The forearm of a welding robot links the roll bearing to the wrist and houses the wrist's two motors.

Datum: roll axis, with x = 0 at the bearing's face.

- Bearing: the inner ring turns with the forearm; bore 70, eight M5 screws on a circle of 84. The fixed outer ring begins at diameter 105, flush with it.
- Wrist: flat joint at x = 642, with M6 screws 73 to each side, 45 and 94 below the axis, and 6 mm dowels midway between them.
- Motors, 60 square, reach back from that joint to x = 535, centred 31 to each side and about 70 below.
- A 24 mm torch cable and three thin leads enter through the bearing, in a rubber bush that is pressed into a bore of 60 in the forearm's root; the cable leaves above the motors.
- A fixed cowl's mouth of 120 surrounds it at x = 122.
- Hose clamp: on a flat 51 to one side of the axis, with two M5 screws at x = 455 and 501, 10 below the axis.
- Bending: up to 600 N m at the bearing. Spatter, dry hall. 60 a year.

Cable and motors both lie inside, so the part is a hollow tube with a pod under its far end. Sand casting in A356 round one core gives that in one light piece, without a die. Only the ends and a small pad are milled.

The tube is 106 across at the bearing, slims to about 92, and has 5 mm walls. Even if the full 600 N m reached the slim part, 600,000 / 28,200 mm³ = 21 MPa. It passes the cowl's mouth with several millimetres to spare.

At the root a pilot of 69.96 centres it in the bearing. The face is cut back by 1.5 outside diameter 103, so that it can't rub on the fixed ring.

The pod is 127 wide inside, 2.5 wider than the motors on each side. It ends in a flange 22 thick, with room for the M6 threads and dowels. The tube above stays open for the torch cable. A keel runs along the underside into the pod.

The model, in FreeCAD:

```python
"""Forearm. x runs along the roll axis and z up; the bearing's face lies at x = 223 here, so each x is 223 more than in the brief."""

import math
import FreeCAD as App
import Part
from FreeCAD import Vector

PITCH = {3: 0.5, 4: 0.7, 5: 0.8, 6: 1.0, 8: 1.25, 10: 1.5, 12: 1.75, 16: 2.0, 20: 2.5, 24: 3.0}  # ISO 261 coarse
LEAD_IN = 0.5
DRAFT = 1.5
ROLLER_4 = {"bore": 70, "width": 18, "inner_pcd": 84, "inner_count": 8}
ARM_DOWEL = (6, 20)
J4_FRONT = 196
J4_SEAT = 9
FORE_ROOT, FORE_END, FORE_WALL, FORE_BORE = J4_FRONT + J4_SEAT + ROLLER_4["width"], 865, 5, 60
FORE_ROWS = [(x, z0, z1, -w, w, n, 0) for x, z0, z1, w, n in [
    (FORE_ROOT + 8, -52, 52, 52, 2), (300, -52, 53, 52, 2.3), (365, -50, 54, 49, 2.7), (500, -46, 54, 46, 3), (700, -46, 53, 46, 3), (FORE_END, -44, 46, 44, 3)]]
POD_START, POD_HALF, POD_ZS, POD_FLANGE, POD_FLANGE_T = 672, 69, (-111, -28), 81, 22
KEEL_START, KEEL_Z, KEEL_HALF = 446, -58, 12
FORE_PAD_Y, FORE_PAD_W, FORE_PAD_SCREWS = 51, 18, [(678, -10), (724, -10)]  # milled flat, for a hose clamp
POD_SCREWS = [(y, z) for y in (-73, 73) for z in (-94, -45)]
POD_DOWELS = [(y, sum(POD_ZS) / 2) for y in (-73, 73)]
HERE = App.Placement()
DOWN = App.Placement(Vector(), App.Rotation(Vector(1, 0, 0), 180))
# sketch planes: (y, z) with x as height, and (x, z) with -y as height
YZ = App.Placement(Vector(), App.Rotation(Vector(1, 1, 1), 120))
XZ = App.Placement(Vector(), App.Rotation(Vector(1, 0, 0), 90))


def pos(x, y, z=0):
    return App.Placement(Vector(x, y, z), App.Rotation())


def polar(radius, degrees):
    return (radius * math.cos(math.radians(degrees)), radius * math.sin(math.radians(degrees)))


def circle_of(diameter, count, start=0):
    return [polar(diameter / 2, start + 360 * k / count) for k in range(count)]


def oblong(x0, x1, y0, y1, radius=0):
    return [(x0, y0, radius), (x1, y0, radius), (x1, y1, radius), (x0, y1, radius)]


def outline(corners, z=0):
    """A closed wire at height z through corners (x, y) or (x, y, radius)."""
    points = [Vector(c[0], c[1], z) for c in corners]
    turns = []
    for k, c in enumerate(corners):
        p = points[k]
        if len(c) > 2 and c[2]:
            u = (points[k - 1] - p).normalize()
            v = (points[(k + 1) % len(points)] - p).normalize()
            half = u.getAngle(v) / 2
            a = p + u * (c[2] / math.tan(half))
            b = p + v * (c[2] / math.tan(half))
            mid = p + (u + v).normalize() * (c[2] / math.sin(half) - c[2])
            turns.append((a, b, Part.Arc(a, mid, b).toShape()))
        else:
            turns.append((p, p, None))
    edges = []
    for (_, b, arc), (a, _, _) in zip(turns, turns[1:] + turns[:1]):
        if arc:
            edges.append(arc)
        edges.append(Part.LineSegment(b, a).toShape())
    return Part.Wire(edges)


def inset(corners, d):
    """The corners of an outline drawn in by d all round, or out where d is negative."""
    after = corners[1:] + corners[:1]
    side = math.copysign(1, sum(a[0] * b[1] - b[0] * a[1] for a, b in zip(corners, after)))
    out = []
    for a, p, b in zip(corners[-1:] + corners[:-1], corners, after):
        m = Vector(a[1] - p[1], p[0] - a[0], 0).normalize()
        n = Vector(p[1] - b[1], b[0] - p[0], 0).normalize()
        move = (m + n) * (side * d / (1 + m.dot(n)))
        radius = p[2] - d if len(p) > 2 and p[2] else 0
        out.append((p[0] + move.x, p[1] + move.y, radius))
    return out


def prism(corners, z0, z1, at=HERE, taper=0):
    """Extrudes an outline from z0 to z1 of the frame."""
    if taper:
        far = inset(corners, abs(z1 - z0) * math.tan(math.radians(taper)))
        solid = Part.makeLoft([outline(corners, z0), outline(far, z1)], True, True)
    else:
        solid = Part.Face(outline(corners, z0)).extrude(Vector(0, 0, z1 - z0))
    return solid.transformed(at.toMatrix())


def placed(solid, at, spots):
    return [solid.transformed((at * pos(x, y)).toMatrix()) for x, y in spots]


def rod(diameter, z0, z1, at=HERE, spots=((0, 0),)):
    return placed(Part.makeCylinder(diameter / 2, abs(z1 - z0), Vector(0, 0, min(z0, z1))), at, spots)


def turned(profile, at=HERE, spots=((0, 0),)):
    """Revolves a profile of (radius, z) about the frame's z."""
    face = Part.Face(Part.makePolygon([Vector(r, 0, z) for r, z in profile + profile[:1]]))
    return placed(face.revolve(Vector(0, 0, 0), Vector(0, 0, 1), 360), at, spots)


def tapped(size, depth, at, spots=((0, 0),)):
    """Blind threads into the face that the frame stands on, each with its tap drill's run-out and point."""
    core, floor = round(size - PITCH[size], 1) / 2, -depth - 2 * PITCH[size]
    return turned([(0, 0), (size / 2, 0), (size / 2, -depth), (core, -depth), (core, floor), (0, floor - 0.6 * core)], at, spots)


def reamed(size, depth, at, spots=((0, 0),)):
    """Blind dowel holes, each with its pilot drill's run-out and point."""
    core = round(size - 0.2, 1) / 2
    return turned([(0, 0), (size / 2, 0), (size / 2, -depth), (core, -depth), (core, -depth - 1), (0, -depth - 1 - 0.6 * core)], at, spots)


def spline(points, ways):
    """A cubic spline through points at parameters 0, 1, 2..., with ways as its derivatives at the two ends."""
    first, last = points[0] + ways[0] * (1 / 3), points[-1] - ways[1] * (1 / 3)
    poles = [p * 6 for p in points[1:-1]]
    poles[0] = poles[0] - first * 1.5
    poles[-1] = poles[-1] - last * 1.5
    count = len(poles)
    pivots = [3.5] + [4.0] * (count - 2) + [3.5]
    for k in range(1, count):
        pivots[k] -= 1 / pivots[k - 1]
        poles[k] = poles[k] - poles[k - 1] * (1 / pivots[k - 1])
    poles[-1] = poles[-1] * (1 / pivots[-1])
    for k in reversed(range(count - 1)):
        poles[k] = (poles[k] - poles[k + 1]) * (1 / pivots[k])
    curve = Part.BSplineCurve()
    curve.buildFromPolesMultsKnots(
        [points[0], first] + poles + [last, points[-1]],
        [4] + [1] * count + [4], [float(k) for k in range(count + 2)], False, 3)
    return curve.toShape()


def section(x, y0, y1, z0, z1, n, mid, slope):
    """The outline across X at x: y0 to y1 wide at height mid, z0 to z1 high. n: 2 an ellipse, 6 nearly square. Both halves lean in from mid by slope, the draft."""
    y, half, edges = (y0 + y1) / 2, (y1 - y0) / 2, []
    for high in (z1 - mid, z0 - mid):
        lean = min(slope * abs(high), 0.6 * half)
        turns = [k * math.pi / 400 for k in range(401)]
        rise = [abs(math.sin(t)) ** (2 / n) if 0 < k < 400 else 0 for k, t in enumerate(turns)]
        fine = [Vector(x, y + (half - lean * r) * math.copysign(abs(math.cos(t)) ** (2 / n), math.cos(t)), mid + high * r) for t, r in zip(turns, rise)]
        run = [0]
        for a, b in zip(fine, fine[1:]):
            run.append(run[-1] + (b - a).Length)
        points, i = [fine[0]], 0
        for k in range(1, 12):
            s = run[-1] * k / 12
            while run[i + 1] <= s:
                i += 1
            points.append(fine[i] + (fine[i + 1] - fine[i]) * ((s - run[i]) / (run[i + 1] - run[i])))
        points.append(fine[-1])
        ways = [Vector(0, -lean, way * high).normalize() * (run[-1] / 12) for way in (1, -1)]
        edges.append(spline(points, ways))
    return Part.Wire(edges)


def even(rows):
    """Rows at even steps, on curves that pass through the given ones and never overshoot them."""
    steps = [math.hypot(b[0] - a[0], max(abs(v - u) for u, v in zip(a[1:5], b[1:5]))) for a, b in zip(rows, rows[1:])]
    rates = [[(v - u) / h for u, v in zip(a, b)] for a, b, h in zip(rows, rows[1:], steps)]
    slopes = [rates[0], *([2 * p * q / (p + q) if p * q > 0 else 0 for p, q in zip(a, b)] for a, b in zip(rates, rates[1:])), rates[-1]]
    out, count = [], min(max(round(sum(steps) / 25), 12), 48)
    for i in range(count):
        s, k = i * sum(steps) / (count - 1), 0
        while k < len(steps) - 1 and s > steps[k]:
            s, k = s - steps[k], k + 1
        t, h = s / steps[k], steps[k]
        out.append([(1 + 2 * t) * (1 - t) ** 2 * a + t * (1 - t) ** 2 * h * p + t * t * (3 - 2 * t) * b + t * t * (t - 1) * h * q for a, b, p, q in zip(rows[k], rows[k + 1], slopes[k], slopes[k + 1])])
    return out


def body(rows, wall=0.0, at=HERE):
    """A smooth solid along X through rows (x, y0, y1, z0, z1, n, mid). With wall: the room inside."""
    if wall:
        slope = lambda k, i: (rows[min(k + 1, len(rows) - 1)][i] - rows[max(k - 1, 0)][i]) / (rows[min(k + 1, len(rows) - 1)][0] - rows[max(k - 1, 0)][0])
        inner = [(r[0], *(r[i] + wall * math.hypot(1, slope(k, i)) * (1 if i % 2 else -1) for i in range(1, 5)), *r[5:]) for k, r in enumerate(rows)]
        rows = inner
    rows = even(rows)
    near = [(rows[max(k - 1, 0)], rows[min(k + 1, len(rows) - 1)]) for k in range(len(rows))]
    steep = [min(math.hypot(1, max(abs(b[1] - a[1]), abs(b[2] - a[2])) / (b[0] - a[0])), 4) for a, b in near]
    wires = [section(*r, math.tan(math.radians(DRAFT)) * s) for r, s in zip(rows, steep)]
    return Part.makeLoft(wires, True, False, False, 8).transformed(at.toMatrix())


def drafted(corners, z0, z1, at=HERE, parting=0):
    """An outline drawn out to both sides of a casting's parting."""
    return [prism(corners, parting, z, at, DRAFT) for z in (z0, z1)]


def lean(depth):
    """How far a cast wall leans in over that depth."""
    return abs(depth) * math.tan(math.radians(DRAFT))


def pod_section(half, low, high, radius):
    """The motor pod across the forearm, peaked on the parting."""
    return [(0, low), (half, low + lean(half), radius), (half, high - lean(half), radius), (0, high), (-half, high - lean(half), radius), (-half, low + lean(half), radius)]


def fore_pad_outline():
    (first, level), (last, _) = FORE_PAD_SCREWS
    r = FORE_PAD_W / 2
    return oblong(first - r, last + r, level - r, level + r, 6)


def fore_outside():
    low, high = POD_ZS
    shape = prism(pod_section(POD_HALF, low - 2, high + 2, 9), POD_START, FORE_END + 3, YZ)
    for side in (-1, 1):
        shape = shape.cut(prism([(POD_START, -40), (POD_START + 22, low + 2), (POD_START + 60, low - 3), (POD_START - 4, low - 6)], 0, side * POD_HALF, XZ, -DRAFT))
    shape = shape.cut(prism([(POD_START, 0), (POD_START + 2, 44), (POD_START + 55, POD_HALF + 1), (POD_START - 1, POD_HALF + 1), (POD_START - 1, -POD_HALF - 1), (POD_START + 55, -POD_HALF - 1), (POD_START + 2, -44)], low - 3, 0))
    pieces = drafted(oblong(FORE_END - POD_FLANGE_T, FORE_END + 3, low - 2.5, high + 2.5), -POD_FLANGE, POD_FLANGE, XZ)
    pieces.append(body([*FORE_ROWS[:-1], (FORE_END + 8, *FORE_ROWS[-1][1:])], at=XZ))
    pieces += drafted([(KEEL_START, -40), (KEEL_START + 3, KEEL_Z, 3), (POD_START + 12, KEEL_Z), (POD_START + 12, -40)], -KEEL_HALF, KEEL_HALF, XZ)
    pieces.append(prism(fore_pad_outline(), -40, -FORE_PAD_Y, XZ, 2 * DRAFT))
    pieces += rod(106, FORE_ROOT, FORE_ROOT + 20, YZ)
    for piece in pieces:
        shape = shape.fuse(piece)
    return shape.cut(Part.makeBox(20, 200, 200, Vector(FORE_END, -100, -130))).removeSplitter()


def fore_room():
    room = body([(FORE_ROOT + 22, *FORE_ROWS[0][1:]), *FORE_ROWS[1:-1], (FORE_END + 8, *FORE_ROWS[-1][1:])], FORE_WALL, at=XZ)
    low, high = POD_ZS
    ring = lambda x, half, floor: outline(oblong(-half, half, floor, high - 5, 4), x)
    pod = Part.makeLoft([ring(POD_START + 12, 40, -54), ring(POD_START + 29, 49, low + 9), ring(POD_START + 60, 63.5, low + 6), ring(FORE_END + 8, 63.5, low + 6)], True, True)
    room = room.fuse(pod.transformed(YZ.toMatrix()))
    return room.fuse(rod(FORE_BORE, FORE_ROOT - 4, FORE_ROOT + 30, YZ)[0])


pilot = ROLLER_4["bore"] / 2 - 0.02
arm = fore_outside()
arm = arm.fuse(turned([(0, FORE_ROOT - 4), (pilot - LEAD_IN, FORE_ROOT - 4), (pilot, FORE_ROOT - 4 + LEAD_IN), (pilot, FORE_ROOT), (0, FORE_ROOT)], YZ)[0])
arm = arm.cut(fore_room())
cuts = turned([(51.5, FORE_ROOT), (60, FORE_ROOT), (60, FORE_ROOT + 1.5), (51.5, FORE_ROOT + 1.5)], YZ)
cuts += tapped(5, 12, YZ * pos(0, 0, FORE_ROOT) * DOWN, circle_of(ROLLER_4["inner_pcd"], ROLLER_4["inner_count"]))
cuts += rod(6, FORE_END - POD_FLANGE_T, FORE_END, YZ, POD_SCREWS)
cuts += rod(5, -FORE_PAD_Y, 12 - FORE_PAD_Y, XZ, FORE_PAD_SCREWS)
cuts += reamed(ARM_DOWEL[0], 11, YZ * pos(0, 0, FORE_END), POD_DOWELS)
for tool in cuts:
    arm = arm.cut(tool)

result = arm.removeSplitter()
Part.show(result)
```
